This rod carries a racing damper's piston, with ±4 kN, through a pressed bush of 15.89 mm bore and a rubber seal, in road grit. Heights are from its foot. An eyelet (9/16-18) covers the first 14.5 mm, then a 5.5 mm jam nut. At 177.9 mm starts a 23.9 mm stack of valve parts for a 12.7 mm neck, clamped by an 11.1 mm nut (1/2-20) at 34 N m. Inside the foot turns an adjuster: 9.5 mm land up to 5.6 mm, 7.8 mm barrel up to 13.4 mm, M6 × 0.5 up to 23.9 mm; its sprung 3 mm ball, at 8.1 to 10.4 mm, needs six clicks a turn. A 4.5 mm rod links it to a needle, whose 5.95 mm stem slides between 162 and 172 mm. An M8 × 1 jet, 28 mm long, enters from the top at 214.9 mm. Oil from below the stack must reach the needle's tip. We need 1,200 a year and can't drill deep holes.

The rod must be hard and smooth outside and hollow throughout. I use 42CrMo4 bar bought with its 5 mm bore, turned, induction hardened, ground to 15.81 mm and hard chromed to 15.84 mm. That leaves 0.05 mm of play in the bush.

The bore widens only at its ends: 9.7 and 8 mm for the adjuster, 6 mm for the needle, 7 mm for the jet's shank. Cones between the steps lead the seals in. Six flutes drilled round the 8 mm bore give the clicks.

Two 2.5 mm cross holes sit 2.7 mm below the shoulder, above the needle's stem, so oil reaches the tip without passing its seal.

The weakest place is the neck's thread relief, 11 mm outside and 8 mm inside. On its 45 mm², 4 kN makes 89 MPa, and the nut's preload of about 13 kN adds 300 MPa. Hardened and tempered steel takes both.

The model, in CadQuery:

```python
"""Shaft."""

from math import radians, tan
import cadquery as cq

TUBE_L = 186.5
TUBE_TOP = 392
PLUG_L = 20
EYE_END = 17.2
EYELET_H = 42.4
SHAFT_D = 15.875
GROUND_D = 15.81
SHAFT_BORE, SHAFT_IN_EYELET = 5, 14.5
SHAFT_Z = EYE_END + EYELET_H - SHAFT_IN_EYELET
FOOT_THREAD = 14.29
FOOT_L = 22
NECK_THREAD = 12.7
NECK_L = 37
FOOT_RELIEF, NECK_RELIEF, UNF_RELIEF_W, NECK_PLAIN = 12.4, 11, 2.5, 23
TOP_OUT_SEAT = PLUG_L - 2.5  # how far inside the damper's tube the valve stack stops at full extension
SHOULDER = TUBE_TOP - TUBE_L + TOP_OUT_SEAT - SHAFT_Z
SHAFT_L = SHOULDER + NECK_L
BLEED_D, BLEED_Z = 2.5, SHOULDER - 2.7
JET_THREAD = 8
JET_PITCH = 1
JET_THREAD_L = 11.5
STEM_BORE = 6
JET_BORE_L = NECK_L + 5
NEEDLE_BORE_L = NECK_L + 19
DUST_BORE = 9.7
DUST_DEPTH = 6
ADJUSTER_THREAD = 6
ADJUSTER_PITCH = 0.5
CLICK_BORE, CLICK_ROOM, FLUTE_D, FLUTE_R, FLUTE_L, ADJUSTER_TAP_L = 8, 14, 2.5, 3.45, 12, 25
SHAFT = [(FOOT_THREAD - 2, 0), (FOOT_THREAD, 1), (FOOT_THREAD, FOOT_L),
         (GROUND_D, FOOT_L + 1.3), (GROUND_D, SHOULDER - 0.6), (GROUND_D - 0.4, SHOULDER), (NECK_THREAD, SHOULDER),
         (NECK_THREAD, SHAFT_L - 0.9), (NECK_THREAD - 1.8, SHAFT_L)]
FOOT_INSIDE = [(DUST_BORE + 0.7, 0), (DUST_BORE, 0.7), (DUST_BORE, DUST_DEPTH), (CLICK_BORE, DUST_DEPTH + 1.5)]
STEM_LEAD_IN = [(STEM_BORE, SHAFT_L - JET_BORE_L - 1.5), (JET_THREAD - JET_PITCH, SHAFT_L - JET_BORE_L)]
UP = (0, 0, 1)
DOWN = (0, 0, -1)


def turned(outline):
    """Revolves an outline about z."""
    points = [(0, outline[0][1]), *((d / 2, z) for d, z in outline), (0, outline[-1][1])]
    return cq.Workplane("XZ").polyline(points).close().revolve(360, (0, 0), (0, 1))


def groove(inner, outer, z, width):
    """A ring groove centred on z."""
    return (
        cq.Workplane("XY", origin=(0, 0, z))
        .circle(outer / 2)
        .circle(inner / 2)
        .extrude(width / 2, both=True)
    )


def drilled(d, depth, at, along, point=140):
    """A hole with its drill's point; 180 gives a flat floor."""
    at, along = cq.Vector(*at), cq.Vector(*along)
    hole = cq.Workplane(obj=cq.Solid.makeCylinder(d / 2, depth, at, along))
    if point < 180:
        tip = cq.Solid.makeCone(d / 2, 0, d / 2 / tan(radians(point / 2)), at + along * depth, along)
        hole = hole.union(cq.Workplane(obj=tip))
    return hole


foot, top = (0, 0, 0), (0, 0, SHAFT_L)

# the flutes that the ball clicks into
flutes = (
    cq.Workplane("XY")
    .polarArray(FLUTE_R, 0, 360, 6)
    .eachpoint(drilled(FLUTE_D, FLUTE_L, foot, UP, 118).val())
)

result = (
    turned(SHAFT)
    .cut(groove(FOOT_RELIEF, FOOT_THREAD, FOOT_L - UNF_RELIEF_W / 2, UNF_RELIEF_W))
    .cut(groove(NECK_RELIEF, SHAFT_D, SHOULDER + NECK_PLAIN + UNF_RELIEF_W / 2, UNF_RELIEF_W))
    .cut(cq.Workplane("XY").circle(SHAFT_BORE / 2).extrude(SHAFT_L))
    .cut(turned(FOOT_INSIDE))
    .cut(drilled(CLICK_BORE, CLICK_ROOM, foot, UP))
    .cut(flutes)
    .cut(drilled(ADJUSTER_THREAD - ADJUSTER_PITCH, ADJUSTER_TAP_L + 2, foot, UP))
    .cut(drilled(ADJUSTER_THREAD, ADJUSTER_TAP_L, foot, UP, 180))
    .cut(drilled(JET_THREAD - JET_PITCH, JET_BORE_L, top, DOWN))  # the needle's seal clears the cross holes
    .cut(turned(STEM_LEAD_IN))
    .cut(drilled(JET_THREAD, JET_THREAD_L + 2, top, DOWN, 180))
    .cut(drilled(STEM_BORE, NEEDLE_BORE_L, top, DOWN))
    .cut(cq.Workplane("YZ", origin=(0, 0, BLEED_Z)).circle(BLEED_D / 2).extrude(SHAFT_D, both=True))
)
```
